A 900 MHz rod antenna, 6 mm thick, 320 mm long and 25 g in mass, runs along a drone's landing leg. Two clips 238 mm apart hold it parallel to the leg, with its axis 25 mm from the leg's axis. The leg is a drawn tube of 28.6 mm, which strays by up to 0.13 mm. It may not be drilled, and the clip has to be set along and around it at assembly, then stay put through vibration, rain and hard landings. 200 clips are needed a year.

The antenna weighs next to nothing, so grip and easy setting shape this part. It is milled from black glass-filled nylon 66 as a 10 mm thick plate, with nearly everything in one outline.

The leg's bore is 0.2 mm over the tube's nominal size, which covers its stray. A 1.5 mm slit runs through an ear into the bore, and one M4 screw across the ear draws the ring tight. The leg stays undrilled, and the clip can be turned and slid until then. The ear points away from the antenna, so a key reaches the screw.

The antenna sits in a closed 6.1 mm hole at 25 mm, with about 2.5 mm of nylon round it. It slides in from the end, and the 0.1 mm of play takes adhesive; the hole is roughened first, since nylon bonds poorly. Blends of 4.5 mm join ear and arm to the ring, and suit an ordinary end mill.

In 6061 the clip would fail the antenna. At 900 MHz a wave is 333 mm long and the rod radiates along most of its length, so an aluminium ring round it, tied to the leg, would detune it and cost range. The nylon doesn't conduct. Its thread is weaker, so the M4 screw is tightened to 0.5 N m only. That still pulls with about 600 N, while the rod and two clips of 7 g weigh 39 g together, and ask 10 N of each clip in a landing at 50 g; so there is grip to spare as the nylon creeps. The metal leg costs range too, and perhaps more than aluminium clips would: it runs beside the whole rod, with only 25 - 14.3 - 3 = 7.7 mm of air between them. How much is still to be tested on the drone; if it is too much, the antenna must stand further off than 25 mm, on a longer arm. The model below has it at the brief's 25 mm.

The model, in CadQuery:

```python
"""Antenna clip, of black glass-filled nylon 66: a metal ring would detune the antenna."""

import cadquery as cq

CLEAR = {3: 3.4, 4: 4.5, 5: 5.5, 6: 6.6, 8: 9}
LEAD_IN = 0.4
LEG_D = 28.575
TUBE_PLAY = 0.2
LEG_SLEEVE = 35
EAR_W, EAR_SCREW, EAR_END = 13, 4.5, 9.5  # pinch ear: width; its screw and its end beyond the sleeve
EAR_SEAT, SPOT_D = 6, 8
SLIT_Y, SLIT_W = 0.5, 1.5
SAW_PAST = 2  # how far the saw cuts in past the leg's surface
BLEND = 4.5
WHIP_D = 6
WHIP_X = 25
CLIP_L = 10


def sleeve(d, length):
    """A sleeve with its pinch ear toward -x."""
    ear_l = d / 2 + EAR_END
    ear = cq.Workplane("XY").box(ear_l, EAR_W, length).translate((-ear_l / 2, 0, 0))
    return cq.Workplane("XY").circle(d / 2).extrude(length / 2, both=True).union(ear)


def pinch_holes(body, d):
    seat = cq.Workplane("XZ", origin=(-d / 2 - EAR_SCREW, EAR_SEAT, 0))
    spot = seat.circle(SPOT_D / 2).extrude(-d / 2)
    clearance = seat.circle(CLEAR[4] / 2).extrude(EAR_SEAT - SLIT_Y - SLIT_W / 2)
    screw = seat.circle(4 / 2).extrude(EAR_W)
    return body.cut(spot).cut(clearance).cut(screw)


def slit(tube, length):
    """A saw cut through the ear into the bore."""
    return (
        cq.Workplane("XY")
        .box(LEG_SLEEVE, SLIT_W, 2 * length)
        .translate((SAW_PAST - tube / 2 - LEG_SLEEVE / 2, SLIT_Y + SLIT_W / 2, 0))
    )


whip_lug = (
    cq.Workplane("XY")
    .center(WHIP_X / 2, 0)
    .slot2D(WHIP_X + WHIP_D + 5, WHIP_D + 5)
    .extrude(CLIP_L / 2, both=True)
)

# where the ear and the lug meet the sleeve
roots = cq.selectors.BoxSelector(
    (-LEG_SLEEVE / 2, -EAR_W, -CLIP_L), (LEG_SLEEVE / 2, EAR_W, CLIP_L)
)

clip = (
    sleeve(LEG_SLEEVE, CLIP_L)
    .union(whip_lug)
    .edges("|Z").edges(roots).fillet(BLEND)
    .edges("|Z").edges("<X").fillet(1)
    .faces(">Z").workplane(origin=(0, 0, 0))
    .hole(LEG_D + TUBE_PLAY)
    .moveTo(WHIP_X, 0)
    .hole(WHIP_D + 0.1)
)
# the leg's bore is the largest circle but the sleeve's outside
clip = clip.edges("%CIRCLE").edges(cq.selectors.RadiusNthSelector(-2)).chamfer(LEAD_IN)
clip = pinch_holes(clip, LEG_SLEEVE)
clip = clip.cut(slit(LEG_D, CLIP_L))

result = clip
```
